This double gear takes a toy robot's motor down by its first 3.2:1 and passes the drive on at 3.1:1, running free on a fixed 2 mm steel pin. With heights from the gearbox lid's inner face, the motor's nine-tooth pinion, module 0.5 and shifted +0.3, passes at a 9.5 mm centre distance and is to be met from 0.8 to 2.3 mm; the next wheel, 31 teeth of module 0.5 shifted -0.3, lies from 2.9 to 4.7 mm at 10.25 mm. Thrust bosses 3.9 mm across end at 1.15 mm on the lid and 4.95 mm on the case, the motor turns at up to 9,100 rpm and gives 1.9 mN m when stalled, the train must also turn backward when the toy is pushed, and the yearly need is 200,000.

The two centre distances and ratios settle the teeth: 29 to meet the motor and 10 to drive the next wheel, both of module 0.5. I shift the small set out by 0.3 and the large one in by as much, to suit their partners.

Stalled, the gear carries 1.9 × 29 / 9 = 6.1 mN m, which is 2.4 N at the small teeth. Over the 1.8 mm face, with a form factor of 0.18, the root sees 2.4 / (1.8 × 0.5 × 0.18) = 15 MPa. Acetal takes that and runs well on a steel pin, so the gear is moulded in one piece with a plain 2.12 mm bore.

The underside of the wheel has a recess 0.5 mm deep. The lid's boss reaches into it, and a gate mark there stays out of the way. Between the two thrust bosses the gear has 0.3 mm of end play. The teeth have full round roots, because they are loaded from both sides.

The part in CadQuery (millimetres):

```python
"""First gear."""

import math
import cadquery as cq

MODULES, PINION_TEETH, WHEEL_TEETH, SHIFT, BACKLASH = (0.5, 0.5, 0.5, 0.7), (9, 10, 10, 10), (29, 31, 36, 34), 0.3, 0.12  # 122:1
MESHES = [(0.8, 2.3), (2.9, 4.7), (5.3, 7.7), (8.3, 12)]  # the heights of the four wheels
GEAR_DISH = 0.5
GEAR_RIM = 1.4
PIN_D = 2


def polar(r, angle):
    return r * math.cos(math.radians(angle)), r * math.sin(math.radians(angle))


def revolved(corners):
    """A section (radius, height) turned about z."""
    return cq.Workplane("XZ").polyline(corners).close().revolve(360, (0, 0), (0, 1))


def socket_hole(d, a, b, lead=0.3):
    """A hole from height a to b, where it is d across, with a lead-in at its mouth."""
    return revolved([(0, a - lead), (d / 2 + 2 * lead, a - lead), (d / 2, a + lead), (d / 2, b), (0, b)])


def wheel_radii(stage):
    """Root and tip."""
    return [MODULES[stage] * (WHEEL_TEETH[stage] / 2 - SHIFT + depth) for depth in (-1.25, 1)]


def spur(teeth, module, shift, a, b):
    """Involute teeth at 20 degrees with full round roots, from height a to b."""
    pressure, pitch = math.radians(20), module * teeth / 2
    base, root, tip = pitch * math.cos(pressure), pitch + module * (shift - 1.25), pitch + module * min(1 + shift, 1.1)
    involute = lambda r: math.tan(math.acos(base / r)) - math.acos(base / r)
    thick = module * (math.pi / 2 + 2 * shift * math.tan(pressure)) - BACKLASH / 2
    low = max(base, root + 0.5 * module)
    flank = [(r, math.degrees(thick / (2 * pitch) + involute(pitch) - involute(r))) for r in (low, (low + tip) / 2, tip)]
    step = 360 / teeth
    profile = cq.Workplane("XY", origin=(0, 0, a)).moveTo(*polar(low, -flank[0][1]))
    for k in range(teeth):
        mid = 360 * k / teeth
        rising, falling = ([polar(r, mid + side * angle) for r, angle in flank] for side in (-1, 1))
        profile = (
            profile.threePointArc(rising[1], rising[2])
            .lineTo(*falling[2])
            .threePointArc(falling[1], falling[0])
            .threePointArc(polar(root, mid + step / 2), polar(low, mid + step - flank[0][1]))
        )
    return profile.close().extrude(b - a)


def pinion_teeth(stage, a, b):
    return spur(PINION_TEETH[stage], MODULES[stage], SHIFT, a, b)


def wheel_teeth(stage):
    return spur(WHEEL_TEETH[stage], MODULES[stage], -SHIFT, *MESHES[stage])


def gear_ends(stage):
    """The heights of a compound gear's two thrust faces."""
    return MESHES[stage][0] + GEAR_DISH, MESHES[stage + 1][1] + 0.1


def gear_dish(stage):
    r, a, b = wheel_radii(stage)[0] - GEAR_RIM, MESHES[stage][0], gear_ends(stage)[0]
    return revolved([(0, a), (r, a), (r - (b - a) * math.tan(math.radians(30)), b), (0, b)])


stage = 0

foot, top = gear_ends(stage)
result = (
    wheel_teeth(stage)
    .union(pinion_teeth(stage + 1, MESHES[stage][1], top))
    .cut(gear_dish(stage))
    .cut(socket_hole(PIN_D + 0.12, foot, top + 1, lead=0.15))
)
```
